This is the left wall of a toy heliport, with a printed door and brickwork. A child slides it down between two posts and pulls it out again.

Datum: the wall post's centreline, at the ground plate's deck.
- The wall post's spine ends at 2.75 mm. The corner post stands at 60 mm, and its spine begins at 58 mm.
- Both posts have staggered tabs that leave a slot 0.7 mm wide. The tabs reach 7 mm from each post's centreline.
- The roof comes down to 58 mm above the deck.
- The wall carries no load but a child's fingers.
- Full-colour artwork, changed by market without new tooling.
- Lowest possible cost; 50,000 a year.

Artwork that changes by market points to printed card, blanked on a steel-rule die: a new print run needs no new tool.

The room between the spines is 55.25 mm, so I make the card 54.65 wide, with 0.3 mm to spare at each end. Pushed hard against one post, it still stands 3.65 mm deep behind the other's tabs. It is 57.7 mm high, 0.3 less than the wall, so that the roof rests on the posts and doesn't buckle the card.

Card of 0.5 mm leaves 0.2 mm in the slot, enough for a child to slide it past nine staggered tabs. The corners are rounded by 0.5 mm so that they don't catch or fray on the way down. The card is the same at top and bottom, and only the print says which way up it goes.

The part in build123d (millimetres):

```python
"""Door card, drawn lying flat: x runs along the wall from the card's middle, y up from its lower edge, which stands on the deck.
The middle is 30.375 mm from the wall post's centreline."""

from build123d import *

PEG = 4
PITCH = 30
POST_X = 1.5 * PITCH
WALL_H = 58
SPINE_W = 5.5
CARD_T = 0.5
CARD_PLAY = 0.3
CARD_H = WALL_H - CARD_PLAY
WIRE_NOTCH_W, WIRE_NOTCH_H, WIRE_NOTCH_AT = 7.5, 8, 3  # for the notched card only; the door card has no notch
CARD_WIDTHS = {
    "back": 2 * POST_X - PEG - 2 * CARD_PLAY,
    "door": 2 * PITCH - (SPINE_W + PEG) / 2 - 2 * CARD_PLAY,
    "window": PITCH - SPINE_W - 2 * CARD_PLAY,
    "notched": PITCH - (SPINE_W + PEG) / 2 - 2 * CARD_PLAY}
width = CARD_WIDTHS["door"]
notch = False

with BuildPart() as card:
    with BuildSketch():
        RectangleRounded(width, CARD_H, 0.5, align=(Align.CENTER, Align.MIN))
        if notch:
            with Locations((WIRE_NOTCH_AT, 0)):
                SlotOverall(2 * WIRE_NOTCH_H, WIRE_NOTCH_W, rotation=90, mode=Mode.SUBTRACT)
    extrude(amount=CARD_T)

result = card.part
```
